- Job: cover the three idler gears on one side of a tracked pool cleaner and steady the free ends of their journals.
- Datum: y from midway between the wheel axles, z from the pool floor, depth outward from the plate's inner plane.
- Journals: at (±55.9, 45) and (0, 39); 9.7 mm across at the tip, reaching 2.5 mm past the inner plane, each with a 3.4 mm bore in its end.
- Two posts: at (±33, 73.5), 10 mm across, reaching 5.5 mm past the plane.
- The idlers' hubs turn 0.3 mm behind the plane.
- Wheels: 90 mm across, at (±122.5, 45), turning beside the plate.
- Track: passes at z = 0 and z = 90. Depth available: 25 mm.
- Load: up to 100 N, up or down, at a journal's end.
- Sun, chlorinated water, sand, knocks against pool walls.
- 100,000 a year.

The plate is a shallow tray, open toward the gears, moulded in ASA because it lives in sun and chlorine. Its wall is 2.5 mm, and the face is crowned by 4 mm to a depth of 12.5 mm, which stiffens it against knocks.

Round sockets inside take the three journals and both posts. At 100 N a journal presses on its socket with 100 / (9.7 x 2.5) = 4 MPa. Ribs 1.5 mm thick join the journal sockets, so that the load spreads along the plate.

The bores in the two outer journals take 4 mm thread-forming screws. Their heads lie in 9 mm wells, below the face, with 2.5 mm of plastic between head and journal.

The ends are cut to a radius of 46.5 mm round the wheels, which leaves a gap of 1.5 mm. The lower edge is at z = 9 and the highest corner at 88, inside the track.

The part in OpenSCAD (millimetres):

```openscad
// Side plate.

$fn = 96;
eps = 0.1;

DRAFT = 0.6;
LARGE_CLEAR = 4.4;
AXLE_Z = 45;
HALF_BASE = 122.5;
WHEEL_R = 45;
JOURNAL_D = 10;
IDLER_Y = 55.9;
IDLER_DROP = 6;
IDLERS = [[IDLER_Y, AXLE_Z], [0, AXLE_Z - IDLER_DROP], [-IDLER_Y, AXLE_Z]];
POSTS = [[-33, 73.5], [33, 73.5]];
POST_D = 10;
JOURNAL_END = 134;
PLATE_X = 131.5;
PLATE_EDGE = 8.5;
PLATE_CROWN = 4;
PLATE_WALL = 2.5;
PLATE_TIP = [99, 88];
PLATE_WAIST = [76, 82];
PLATE_TOP = 86.5;
PLATE_BOTTOM = 9;
PLATE_GAP = 1.5;
PLATE_DRAFT = 1;
// the bevel along the top edge: where it starts, its slope, and how it runs out toward the waist
FACET_AT = [77, 10.2];
FACET_ANGLE = 22;
FACET_FADE = 1.5;

top = PLATE_EDGE + PLATE_CROWN;
seat = JOURNAL_END - PLATE_X;

function xy(p) = [p[0], p[1]];
function unit(v) = v / norm(v);
function left(v) = [-v[1], v[0]];

// The points of a corner (u, v) or (u, v, radius).
function corner(before, here, after, steps = 32) =
    len(here) < 3 ? [here] :
    let (
        a = unit(xy(before) - xy(here)),
        b = unit(xy(after) - xy(here)),
        half = acos(a * b) / 2,
        centre = xy(here) + unit(a + b) * here[2] / sin(half),
        start = xy(here) + a * here[2] / tan(half) - centre,
        from = atan2(start[1], start[0]),
        sweep = sign(b[0] * a[1] - b[1] * a[0]) * (180 - 2 * half)
    )
    [for (i = [0 : steps]) centre + here[2] * [cos(from + sweep * i / steps), sin(from + sweep * i / steps)]];

// An outline through corners (u, v) or (u, v, radius), counterclockwise.
function outline(points) =
    let (n = len(points))
    [for (i = [0 : n - 1]) each corner(points[(i + n - 1) % n], points[i], points[(i + 1) % n])];

// The outline moved inward by d, with sharp corners.
function shrunk(points, d) =
    let (n = len(points))
    [for (i = [0 : n - 1])
        let (
            a = left(unit(points[i] - points[(i + n - 1) % n])),
            b = left(unit(points[(i + 1) % n] - points[i]))
        )
        points[i] + d * (a + b) / (1 + a * b)];

// A prism from z = low to z = high that narrows upward and has its true outline at z = 0.
module drafted(points, low, high, draft = DRAFT) {
    n = len(points);
    polyhedron(
        points = [for (z = [low, high]) each [for (p = shrunk(points, z * tan(draft))) [p[0], p[1], z]]],
        faces = concat(
            [[for (i = [0 : n - 1]) i]],
            [[for (i = [0 : n - 1]) 2 * n - 1 - i]],
            [for (i = [0 : n - 1]) [i, i + n, (i + 1) % n + n]],
            [for (i = [0 : n - 1]) [i, (i + 1) % n + n, (i + 1) % n]]
        )
    );
}

// A boss or a cored hole that narrows upward; its root reaches eps below z = 0.
module peg(d, length, draft = DRAFT) {
    translate([0, 0, -eps])
        cylinder(h = length + eps, r1 = d / 2 + eps * tan(draft), r2 = d / 2 - length * tan(draft));
}

// A drafted rib that hangs from the root line between a and b.
module rib(a, b, height, thick) {
    run = b - a;
    length = norm(run);
    lean = height * tan(DRAFT);
    translate((a + b) / 2)
        rotate([0, 0, atan2(run[1], run[0])])
            mirror([0, 0, 1])
                linear_extrude(height, scale = [1 - 2 * lean / length, 1 - 2 * lean / thick])
                    square([length, thick], center = true);
}

// The bevel's cutter, with an arched lower edge.
module facet(inset) {
    w = PLATE_WAIST[0];
    r = (w * w + FACET_FADE * FACET_FADE) / (2 * FACET_FADE);
    translate([0, FACET_AT[0], FACET_AT[1]])
        rotate([90 - FACET_ANGLE, 0, 0])
            linear_extrude(24, center = true)
                polygon(concat(
                    [for (i = [-24 : 24]) let (x = w * i / 24) [x, r - sqrt(r * r - x * x) - inset]],
                    [[w, 6], [-w, 6]]
                ));
}

// The side plate's tray, open at z = 0.
module plate_body(inset) {
    side = [
        [PLATE_TIP[0] - 10, PLATE_BOTTOM + inset],
        [PLATE_TIP[0], 45],
        [PLATE_TIP[0], PLATE_TIP[1] - inset],
        [PLATE_WAIST[0], PLATE_WAIST[1] - inset, 60]
    ];
    other = [for (i = [3 : -1 : 0]) [for (k = [0 : len(side[i]) - 1]) k == 0 ? -side[i][k] : side[i][k]]];
    half = (PLATE_TOP - PLATE_BOTTOM) / 2;
    crown = (half * half + PLATE_CROWN * PLATE_CROWN) / (2 * PLATE_CROWN);

    difference() {
        intersection() {
            drafted(outline(concat(side, [[0, PLATE_TOP - inset, 800]], other)),
                inset > 0 ? -eps / 2 : 0, top + 1, PLATE_DRAFT);
            translate([-110, PLATE_BOTTOM + half, top - crown])
                rotate([0, 90, 0])
                    cylinder(h = 220, r = crown - inset, $fn = 720);
        }
        for (m = [0, 1]) mirror([m, 0, 0]) {
            translate([HALF_BASE, AXLE_Z, 0])
                peg(2 * (WHEEL_R + PLATE_GAP + inset), top + 2, -PLATE_DRAFT, $fn = 360);
            if (inset > 0)
                for (end = [[PLATE_TOP, 20], [PLATE_BOTTOM, 27]])
                    translate([PLATE_TIP[0] - end[1] / 2, end[0] - 20, 0])
                        rotate([0, -PLATE_DRAFT, 0])
                            translate([0, 0, -1])
                                cube([end[1], 40, top + 4]);
        }
        facet(inset);
    }
}

// Wells for the heads of the two screws that go into the outer journals.
module plate_wells() {
    for (i = [0, 2])
        translate([IDLERS[i][0], IDLERS[i][1], top + 1])
            mirror([0, 0, 1])
                peg(9, top + 1 - seat - PLATE_WALL, 1);
}

// sockets for journals and posts, and ribs between them
module sockets() {
    difference() {
        translate([0, 0, top]) {
            for (at = IDLERS)
                translate(at) mirror([0, 0, 1]) peg(JOURNAL_D + 4.6, top + eps);
            for (at = POSTS)
                translate(at) mirror([0, 0, 1]) peg(POST_D + 4, top - 1.5);
            for (i = [0, 1])
                rib(IDLERS[i], IDLERS[i + 1], top - 4, 1.5);
        }
        for (i = [0 : 2])
            translate(IDLERS[i]) peg(JOURNAL_D + 0.1, i == 1 ? top : seat);
        for (at = POSTS)
            translate(at) peg(POST_D + 0.6, top);
    }
}

module side_plate() {
    difference() {
        plate_body(0);
        difference() {
            plate_body(PLATE_WALL);
            sockets();
        }
        plate_wells();
        for (i = [0, 2])
            translate([IDLERS[i][0], IDLERS[i][1], -1])
                cylinder(h = top + 2, d = LARGE_CLEAR);
    }
}

side_plate();
```
